A gripper's jaw carries the customer's finger and slides 30 mm out. Datum: inner end x = 0, finger face z = 0, jaw shut.

- Guide: aluminium channel 44.6 wide, ceiling z = 46, ending at x = 134. Three grooves a flank at z = 20.5, 30.5 and 40.5, 15° flanks, 7.36 wide at y = 22, 60.08 across.
- Floor plate: top at z = 3, reaching x = 41.
- Wedge: slide 8 thick, 33 wide, its flanks bevelled 1.5 all round, on a 15.5 web with 1 mm root radii, leaning 47° outwards. Its inner face passes x = −6.8 at z = 0 and must pull the jaw in. An 8 mm gap lies behind it. It drops 28.
- Finger: M12 at x = 58 and 102, with 16 H7 sleeves, 4 deep.
- Switch target: 8 mm round nut on an M3 x 50 spindle at z = 39.5, settable from x = 69 to 105 from the outer end, locked by an M8 x 1 screw.

Grip is 2,800 N, or twice that if this finger meets the work first. Static downward pull is 7,000 N, midway between the finger screws. We need 1,200 a year.

Ribs and slot slide under load for the jaw's whole life, so it is 16MnCr5, milled from flat bar, case-hardened and ground on the bearing faces. The finger threads are stopped off and stay soft.

The jaw is 120 long, so 104 remains in the guide when open. There the 7,000 N pull gives about 4.4 MPa on the six rib flanks.

A slanted T-slot takes the wedge. Its 33.6 width leaves walls of 5.2 in the 44 body, and these carry two hooks 18.1 apart. The roots are rounded 1.5, since the hooks bend there at each grip. A rebate under the inner end and a shallow pocket in the back blunt the hooks' sharp ends.

The inner 42 mm is cut up to z = 3.3 to pass over the floor plate. A slot in the back, 49 x 8.2, holds the switch target, and its spindle is reached through the outer end.

The part in CadQuery (millimetres):

```python
"""Base jaw."""

from math import cos, radians, sin, tan
import cadquery as cq

M12 = (12, 1.75, 10.2)
M8_FINE = (8, 1, 7)
DRILL_POINT = 140
MOUTH = 0.3  # chamfer at the mouth of a hole
FACE_Z = 2  # the finger pads stand this far out of the housing
SLEEVE_D, SLEEVE_DEPTH = 16, 4
STROKE = 28  # of the piston
SLANT = 47  # of the wedge's slides, from the piston's axis
RATIO = tan(radians(SLANT))
END_GAP = 0.5  # of piston and wedge, at each end of the stroke
CHANNEL_Z = 46
JAW_WIDTH, RIB_SPAN = 44, 60
RIB_COUNT, RIB_Z, RIB_PITCH, RIB_ROOT, RIB_ANGLE = 3, 20.5, 10, 7.3, 15
RIB_LEVELS = [RIB_Z + k * RIB_PITCH for k in range(RIB_COUNT)]
JAW_ROOT_R = 1.5  # the jaw's inside corners
CLEAR = 0.3  # on faces that don't bear
JAW_LENGTH, JAW_GAP = 120, 1  # the gap is to the middle, shut
JAW_HEIGHT = CHANNEL_Z - CLEAR
PAD_X, RIB_LEAD_IN = 42, 0.6
FINGER_X, FINGER_PITCH, FINGER_THREAD, FINGER_DRILL = 58, 44, 22, 28  # M12 with 16 mm sleeve seats
FINGER_HOLES = [(FINGER_X + k * FINGER_PITCH, 0) for k in range(2)]
ENTRY_X, ENTRY_Z = 10.5, 7.2  # a rebate under the inner end blunts the edges at which the slide enters
HOOK_END, HOOK_END_LENGTH, HOOK_END_R = 1.5, 10, 2.2  # a shallow pocket in the back blunts the hooks' other ends
SLOT_FLOOR_R = 0.5
SHEET_THICK = 1
SHEET_Z = FACE_Z + SHEET_THICK
STEP_Z = SHEET_Z + CLEAR  # the jaw's inner end runs above the sheet
WEDGE_WIDTH = 33
WEB = 15.5
WEDGE_Z = SHEET_Z + END_GAP + STROKE
HOOK_GROOVE, SLIDE_THICK, SLIDE_PLAY = 8, 8, 0.04  # square to the slant
GROOVE_R = 1
HOOK_CLEAR = 1.1  # the hooks' room over the cheeks
HOOK_X = 28  # where the slide's hook face meets the tip
SLOT_HALF, NECK_HALF = WEDGE_WIDTH / 2 + CLEAR, WEB / 2 + GROOVE_R + CLEAR  # of the jaw's T-slot; the hooks end clear of the radius on the web
CAM_Z = 35.5
SPINDLE_Z = 39.5
SPINDLE_HOLE_D = 3.2
SPINDLE_WALL = 2
SPINDLE_SUNK = 7.5
SPINDLE_X = JAW_LENGTH - SPINDLE_SUNK
CAM_SLOT_WIDTH, CAM_SLOT_LENGTH = 8.2, 49
CAM_SLOT_X = SPINDLE_X - SPINDLE_WALL - CAM_SLOT_LENGTH / 2
CAM_SCREW_THREAD = 6


def turned(*outline):
    """The solid that an outline of (diameter, z) sweeps about z."""
    return cq.Workplane("XZ").polyline([(d / 2, z) for d, z in outline]).close().revolve(360, (0, 0), (0, 1))


def hole(*steps, point=False):
    """A hole down from z = 0 in steps of (diameter, depth), with a chamfered mouth and, if blind, the drill's point."""
    outline, top = [(0, 0), (steps[0][0] + 2 * MOUTH, 0)], MOUTH
    for d, depth in steps:
        outline += [(d, -top), (d, -depth)]
        top = depth
    tip = steps[-1][0] / 2 / tan(radians(DRILL_POINT / 2)) if point else 0
    return turned(*outline, (0, -top - tip))


def tapped(thread, depth, drill, seat):
    """A tapped hole under a seat of (diameter, depth)."""
    return hole(seat, (thread[0], depth), (thread[2], drill), point=True)


def rib_half(y):
    """Half the thickness of a rib at y from the middle."""
    return RIB_ROOT / 2 - (y - JAW_WIDTH / 2) * tan(radians(RIB_ANGLE))


def guide_section(bottom, top):
    """The corners (y, z) of a jaw's ribbed section."""
    root, tip = JAW_WIDTH / 2, RIB_SPAN / 2
    rib = [(y, rib_half(y)) for y in (root, tip)]
    flank = [(root, bottom)]
    for z in RIB_LEVELS:
        flank += [(y, z - half) for y, half in rib] + [(y, z + half) for y, half in reversed(rib)]
    flank.append((root, top))
    return flank + [(-y, z) for y, z in reversed(flank)]


def jaw_slant(x, play):
    """Where the wedge's slant through x, moved out by play, passes z = 0 of the jaw."""
    return x + play / cos(radians(SLANT)) - JAW_GAP - WEDGE_Z * RATIO


def slot_levels():
    """How far the cheeks' room and the slot's floor lie from the hooks' working face, square to the slant and inward."""
    return HOOK_GROOVE - HOOK_CLEAR - SLIDE_PLAY, -SLIDE_THICK - 2 * SLIDE_PLAY


def hook_end_x():
    """The middle of the pocket that blunts the hooks at the jaw's back."""
    return jaw_slant(HOOK_X, -SLIDE_PLAY) + (JAW_HEIGHT - HOOK_END) * RATIO + HOOK_END_LENGTH / 2


jaw = (
    cq.Workplane("YZ")
    .polyline(guide_section(0, JAW_HEIGHT))
    .close()
    .extrude(JAW_LENGTH)
    .edges("|X")
    .filter(lambda e: abs(e.Center().y) < JAW_WIDTH / 2 + 1 and 1 < e.Center().z < JAW_HEIGHT - 1)
    .fillet(JAW_ROOT_R)
)
jaw = jaw.faces("<X or >X").edges().filter(lambda e: abs(e.Center().y) > 1).chamfer(RIB_LEAD_IN)
for x, z in [(PAD_X, STEP_Z), (ENTRY_X, ENTRY_Z)]:
    jaw = jaw.cut(cq.Workplane("XZ").rect(2 * x, 2 * z).extrude(RIB_SPAN / 2, both=True).edges("|Y").fillet(JAW_ROOT_R))

# Slanted T-slot: room for the wedge's cheeks, the gap between the hooks, the slot for the slide; all its inside corners are round
cheek, floor = slot_levels()
slant = cq.Plane(
    origin=(jaw_slant(HOOK_X, -SLIDE_PLAY), 0, 0),
    xDir=(0, 1, 0),
    normal=(sin(radians(SLANT)), 0, cos(radians(SLANT))),
)
half = [(SLOT_HALF, floor), (SLOT_HALF, 0), (NECK_HALF, 0), (NECK_HALF, cheek), (SLOT_HALF, cheek), (SLOT_HALF, JAW_HEIGHT)]
slot = (
    cq.Sketch()
    .polygon([*half, *[(-y, v) for y, v in reversed(half)], half[0]])
    .vertices(
        cq.selectors.BoxSelector((-SLOT_HALF - 1, -1, -1), (SLOT_HALF + 1, cheek + 1, 1))
        - cq.selectors.BoxSelector((-NECK_HALF - 1, -1, -1), (NECK_HALF + 1, cheek + 1, 1))
    )
    .fillet(JAW_ROOT_R)
    .reset()
    .vertices("<Y")
    .fillet(SLOT_FLOOR_R)
    .reset()
)
jaw = jaw.cut(cq.Workplane(slant).placeSketch(slot).extrude(JAW_LENGTH, both=True))
jaw = jaw.cut(
    cq.Workplane("XY", origin=(hook_end_x(), 0, JAW_HEIGHT))
    .rect(HOOK_END_LENGTH, 2 * (SLOT_HALF + CLEAR))
    .extrude(-HOOK_END)
    .edges("|Z")
    .fillet(HOOK_END_R)
)

finger_hole = tapped(M12, FINGER_THREAD, FINGER_DRILL, (SLEEVE_D, SLEEVE_DEPTH)).rotate((0, 0, 0), (1, 0, 0), 180)
for x, y in FINGER_HOLES:
    jaw = jaw.cut(finger_hole.translate((x, y, 0)))

# Slot for the switch cam, and the seat of its spindle
jaw = jaw.cut(
    cq.Workplane("XY", origin=(CAM_SLOT_X, 0, CAM_Z))
    .slot2D(CAM_SLOT_LENGTH, CAM_SLOT_WIDTH)
    .extrude(JAW_HEIGHT - CAM_Z)
    .faces("<Z")
    .edges()
    .fillet(SLOT_FLOOR_R)
)
jaw = jaw.cut(
    hole((M8_FINE[0], CAM_SCREW_THREAD), (M8_FINE[2], SPINDLE_SUNK), (SPINDLE_HOLE_D, SPINDLE_SUNK + 2 * SPINDLE_WALL))
    .rotate((0, 0, 0), (0, 1, 0), 90)
    .translate((JAW_LENGTH, 0, SPINDLE_Z))
)

result = jaw
```
